This part stands on the floor indoors and carries a six-axis robot arm; we need 400 a year. From the floor and the vertical turning axis, it takes four M16 anchors on a 350 mm square and, at 175 mm height, a reducer with a 100 mm pilot, nine M12 threads on a 160 mm circle and a grease outlet 12 mm behind and 62 mm beside the axis; the reducer's case turns above 203 mm, 250 mm across, with its screw heads down to 193 mm. A 172 × 118 mm connector plate goes 255 mm behind the axis and a 100 mm square battery hatch on one side, with cables running from both to the middle, and the part bears 2,450 N m of twist and about 3,000 N m of tilt, and must stop a 48 mm round buffer, hanging at radius 153 mm from 208 to 252 mm height with its screw head down to 193 mm, at 163° each way against 48 kN. It also takes a round floor plate of 354 mm from below on six M5 screws, a cable bracket under the reducer, an earth bar and a zeroing gauge on the inner wall opposite the hatch, an M6 earth screw outside under the connector plate, and a 6 mm zeroing pin from above, 203 mm behind the axis.

A hollow, stiff body with room for cables is a job for a casting, and at 400 a year for sand. Grey iron is cheap and stiff enough. One core forms a bell with walls of about 14 mm, and a box behind it for plate and hatch. Only four feet touch the floor, as the sole between them stays 8 mm up.

The deck is 29 mm thick, and the M12 screws go in from below through 27 mm of it. The grease outlet runs down into the deck and out sideways to a plug.

The stop is a post 42 mm wide: (21 + 24) / 153 gives 17° from straight behind, hence 163°. It is 114 mm long and stands on a 20 mm roof. The blow bends it with 48,000 × 64 / 33,500 = 92 MPa. Twist and the corner at its foot add to that, so the foot is blended with 7 mm. Grey iron doesn't forgive, and this place needs a test.

CAD program (CadQuery, mm):

```python
"""Base."""

import math
import cadquery as cq

PITCH = {4: 0.7, 5: 0.8, 6: 1}
LEAD_IN = 0.5  # the chamfer of every seat
ZERO_D = 6  # the pin or bar by which each axis is zeroed
PLAY = 0.04
DRAFT = 1.2
CORD = 2
FACE_GROOVE = (2.5, 1.6)
FOOT_IN, FOOT_OUT, FOOT_R, FOOT_H = 122, 205, 42, 32
SOLE, SOLE_TOP, SOLE_WAIST = 8, 26, 188
BASE_TOP, DECK = 175, 146
BELL = [(183, SOLE_TOP), (161, 52), (144, 84), (134, 123), (131, 170)]
BELL_ROOM = [(158, 32), (146, 50), (130, 82), (120, 122), (118, DECK)]
BOX_BACK, BOX_HALF, BOX_TOP, BOX_WALL = -255, 100, 156, 14
BOX_ROOM = (20, 136)  # floor and ceiling; the thick roof carries the stop post
BACK_AT, BACK_PLATE, BACK_WINDOW = (0, 88), (172, 118, 5), (140, 90)
HATCH_AT, HATCH, HATCH_WINDOW = (-192, 91), (100, 100, 3), (74, 78)
FLOOR_PLATE = (354, 2)
EARTH_BAR = (74, 9, 7)
EARTH_BAR_AT = (-192, 78)
WASHER_T = 1.6  # ISO 7089, M6
BRACKET_T = 3
BASE_BRACKET_AT = (-58, 0)  # under this part's deck
J1_FOOT_PILOT = 100
DRAIN_AT, DRAIN_Z, DRAIN_FACE, DRAIN_RING = (-12, 62), 160, 129, 14
POST, POST_TOP, MARK_TOP, BASE_BLEND = (114, 42), 233, 247, 7
GAUGE_AT = (-192, 118)


def ring(d, count, level, first=0):
    angles = [math.radians(first + 360 * k / count) for k in range(count)]
    return [(d / 2 * math.cos(a), d / 2 * math.sin(a), level) for a in angles]


def grid(xs, ys, zs):
    return [(x, y, z) for x in xs for y in ys for z in zs]


def oblong(wide, high, radius):
    return cq.Sketch().rect(wide, high).vertices().fillet(radius)


def turned(profile, about=(0, 0)):
    """Revolves a profile of (radius, level) about an upright axis."""
    return (
        cq.Workplane("XZ")
        .polyline(profile)
        .close()
        .revolve(360, (0, 0, 0), (0, 1, 0))
        .translate((*about, 0))
    )


def drill(spots, way, d, depth, pitch=0, through=False):
    """Holes that start at the spots and run one way. A blind thread is drilled three pitches deeper, and ends in the drill's point."""
    r, core, end = d / 2, (d - pitch) / 2, depth + 3 * pitch
    profile = [(0, 0), (r, 0), (r, depth)]
    if through:
        profile.append((0, depth))
    else:
        if pitch:
            profile += [(core, depth), (core, end)]
        profile.append((0, end + core * math.tan(math.radians(20))))
    tool = turned(profile).val()
    return cq.Compound.makeCompound(
        [tool.moved(cq.Location(cq.Plane(spot, None, way))) for spot in spots]
    )


def tapped(spots, way, size, length, clamped):
    """Blind threads for screws of a length that hold a part of the clamped thickness."""
    depth = length - clamped + max(2, 1.6 * PITCH[size])
    return drill(spots, way, size, depth, PITCH[size])


def blended(wide, level, a, b):
    """A wall's foot from x = a to b, which runs out in a radius on both sides."""
    half, low = wide / 2, -0.05
    mid = BASE_BLEND * (1 - math.sqrt(0.5))
    return (
        cq.Workplane("YZ", origin=(a, 0, level))
        .moveTo(half, BASE_BLEND + 1)
        .lineTo(half, low + BASE_BLEND)
        .threePointArc((half + mid, low + mid), (half + BASE_BLEND, low))
        .lineTo(half + BASE_BLEND + 1, low)
        .lineTo(half, -2)
        .lineTo(-half, -2)
        .lineTo(-half - BASE_BLEND - 1, low)
        .lineTo(-half - BASE_BLEND, low)
        .threePointArc((-half - mid, low + mid), (-half, low + BASE_BLEND))
        .lineTo(-half, BASE_BLEND + 1)
        .close()
        .extrude(b - a)
    )


def base_body():
    body = (
        cq.Workplane("XY", origin=(0, 0, SOLE))
        .moveTo(200, -150)
        .threePointArc((SOLE_WAIST, 0), (200, 150))
        .lineTo(150, 200)
        .threePointArc((0, SOLE_WAIST), (-150, 200))
        .lineTo(-200, 150)
        .threePointArc((-SOLE_WAIST, 0), (-200, -150))
        .lineTo(-150, -200)
        .threePointArc((0, -SOLE_WAIST), (150, -200))
        .close()
        .extrude(SOLE_TOP - SOLE, taper=DRAFT)
    )

    # feet, drawn in toward both ends from the mould's parting
    foot_outline = (
        cq.Sketch()
        .rect(FOOT_OUT - FOOT_IN, FOOT_OUT - FOOT_IN)
        .vertices(">X and >Y")
        .fillet(FOOT_R)
        .reset()
        .vertices("<X or <Y")
        .fillet(16)
    )
    middle = (FOOT_IN + FOOT_OUT) / 2
    parting = cq.Workplane("XY", origin=(middle, middle, SOLE))
    for height in (-SOLE, FOOT_H - SOLE):
        foot = parting.placeSketch(foot_outline).extrude(height, taper=DRAFT)
        for turn in (0, 90, 180, 270):
            body = body.union(foot.rotate((0, 0, 0), (0, 0, 1), turn))

    bell = (
        cq.Workplane("XZ")
        .moveTo(*BELL[0])
        .spline(BELL[1:], includeCurrent=True)
        .lineTo(127, BASE_TOP)
        .lineTo(0, BASE_TOP)
        .lineTo(0, SOLE_TOP)
        .close()
        .revolve(360, (0, 0, 0), (0, 1, 0))
    )
    box = (
        cq.Workplane("XY", origin=((BOX_BACK - 40) / 2, 0, SOLE))
        .placeSketch(oblong(-40 - BOX_BACK, 2 * BOX_HALF, 12))
        .extrude(BOX_TOP - SOLE, taper=1)
        .faces(">Z")
        .edges()
        .fillet(8)
    )
    # the post that stops J1
    post = (
        cq.Workplane("XY", origin=(-190, 0, BOX_TOP - 2))
        .placeSketch(oblong(*POST, 5))
        .extrude(POST_TOP - BOX_TOP + 2, taper=DRAFT)
    )
    body = body.union(bell).union(box).union(post)

    # blends at the post's foot and the box's
    body = body.union(blended(POST[1] - 0.5, BOX_TOP, -243, -122))
    body = body.union(blended(2 * BOX_HALF - 1, SOLE_TOP, -SOLE_WAIST - 3, -115))

    # seats of the connector plate and the hatch
    back_seat = (
        cq.Workplane("YZ", origin=(BOX_BACK, 0, BOX_TOP / 2))
        .rect(BACK_PLATE[0] + 4, BOX_TOP - 8 - SOLE)
        .extrude(10)
    )
    hatch_seat = (
        cq.Workplane("XZ", origin=(HATCH_AT[0], BOX_HALF, BOX_TOP / 2))
        .rect(HATCH[0] + 2, BOX_TOP - 8 - SOLE)
        .extrude(10)
    )
    bridge = (
        cq.Workplane("XY", origin=(-130, 0, BOX_TOP - 2))
        .rect(30, 40)
        .extrude(BELL[-1][1] - BOX_TOP + 2, taper=DRAFT)
    )
    # zero mark
    mark = (
        cq.Workplane("XY", origin=(-211, 0, POST_TOP - 1))
        .placeSketch(oblong(50, 20, 3))
        .extrude(MARK_TOP - POST_TOP + 1, taper=DRAFT)
    )
    return body.union(back_seat).union(hatch_seat).union(bridge).union(mark)


def base_room():
    bell = (
        cq.Workplane("XZ")
        .moveTo(*BELL_ROOM[0])
        .spline(BELL_ROOM[1:], includeCurrent=True)
        .lineTo(0, DECK)
        .lineTo(0, 0)
        .lineTo(BELL_ROOM[0][0], 0)
        .close()
        .revolve(360, (0, 0, 0), (0, 1, 0))
        .faces(">Z")
        .edges()
        .fillet(8)
    )
    back = BOX_BACK + BOX_WALL + 4
    box = (
        cq.Workplane("YZ", origin=(back, 0, sum(BOX_ROOM) / 2))
        .placeSketch(oblong(2 * (BOX_HALF - BOX_WALL), BOX_ROOM[1] - BOX_ROOM[0], 8))
        .extrude(-60 - back)
        .faces("<X")
        .edges()
        .fillet(4)
    )
    back_window = (
        cq.Workplane("YZ", origin=(BOX_BACK - 10, *BACK_AT))
        .placeSketch(oblong(*BACK_WINDOW, 8))
        .extrude(40)
    )
    hatch_window = (
        cq.Workplane("XZ", origin=(HATCH_AT[0], BOX_HALF + 10, HATCH_AT[1]))
        .placeSketch(oblong(*HATCH_WINDOW, 6))
        .extrude(40)
    )
    return bell.union(box).union(back_window).union(hatch_window)


X, Y, Z = cq.Vector(1, 0, 0), cq.Vector(0, 1, 0), cq.Vector(0, 0, 1)

base = base_body().cut(base_room())

# pilot bore with its lead-in
pilot_r = J1_FOOT_PILOT / 2
base = base.cut(
    turned(
        [
            (0, BASE_TOP),
            (pilot_r + LEAD_IN, BASE_TOP),
            (pilot_r, BASE_TOP - LEAD_IN),
            (pilot_r, DECK),
            (0, DECK),
        ]
    )
)

wall = BOX_WALL - BOX_HALF  # inner face of the box's side
hatch_spots = grid(
    (HATCH_AT[0] - 43, HATCH_AT[0] + 43), (BOX_HALF,), (HATCH_AT[1] - 43, HATCH_AT[1] + 43)
)
earth_bar_spots = grid((EARTH_BAR_AT[0] - 32, EARTH_BAR_AT[0] + 32), (wall,), (EARTH_BAR_AT[1],))
gauge_spots = grid((GAUGE_AT[0] - 18, GAUGE_AT[0] + 18), (wall,), (GAUGE_AT[1],))

for holes in (
    # anchors, for M16
    drill(grid((-175, 175), (-175, 175), (0,)), Z, 18, FOOT_H, through=True),
    drill(grid((-175, 175), (-175, 175), (FOOT_H,)), -Z, 34, 2, through=True),
    # zero pin
    drill([(-203, 0, MARK_TOP)], -Z, ZERO_D, 12),
    # J1 foot bolts, M12, and the seats of their heads
    drill(ring(160, 9, DECK + 2), Z, 13.5, BASE_TOP - DECK - 2, through=True),
    drill(ring(160, 9, DECK - 1), Z, 20, 3, through=True),
    # floor plate, connector plate and hatch
    tapped(ring(338, 6, SOLE, 30), Z, 5, 10, FLOOR_PLATE[1]),
    tapped(grid((BOX_BACK,), (-78, 78), (40, 88, 136)), X, 5, 12, BACK_PLATE[2]),
    tapped(hatch_spots, -Y, 4, 10, HATCH[2]),
    # bracket under the deck
    tapped(grid((BASE_BRACKET_AT[0],), (-8, 8), (DECK,)), Z, 4, 8, BRACKET_T),
    # earth bar and gauge
    tapped(earth_bar_spots, -Y, 4, 12, EARTH_BAR[2]),
    tapped(gauge_spots, -Y, 4, 10, ZERO_D - PLAY),
    # outside, under the connector plate: takes a second earth lead of 10 mm2
    tapped([(BOX_BACK, 0, 19)], X, 6, 10, WASHER_T),
    # drain: the hole from the top, then a spot face, the plug's thread, and the passage behind it
    drill([(*DRAIN_AT, BASE_TOP)], -Z, 6, BASE_TOP - DRAIN_Z + 3),
    drill([(DRAIN_AT[0], DRAIN_FACE + 8, DRAIN_Z)], -Y, 16, 8, through=True),
    drill([(DRAIN_AT[0], DRAIN_FACE, DRAIN_Z)], -Y, 10, 10, 1),
    drill([(DRAIN_AT[0], DRAIN_FACE, DRAIN_Z)], -Y, 6, DRAIN_FACE - DRAIN_AT[1]),
):
    base = base.cut(holes)

# the groove of the drain's O-ring
inner, outer = (DRAIN_RING - CORD - FACE_GROOVE[0]) / 2, (DRAIN_RING - CORD + FACE_GROOVE[0]) / 2
floor = BASE_TOP - FACE_GROOVE[1]
base = base.cut(
    turned([(inner, BASE_TOP), (outer, BASE_TOP), (outer, floor), (inner, floor)], DRAIN_AT)
)

result = base
```
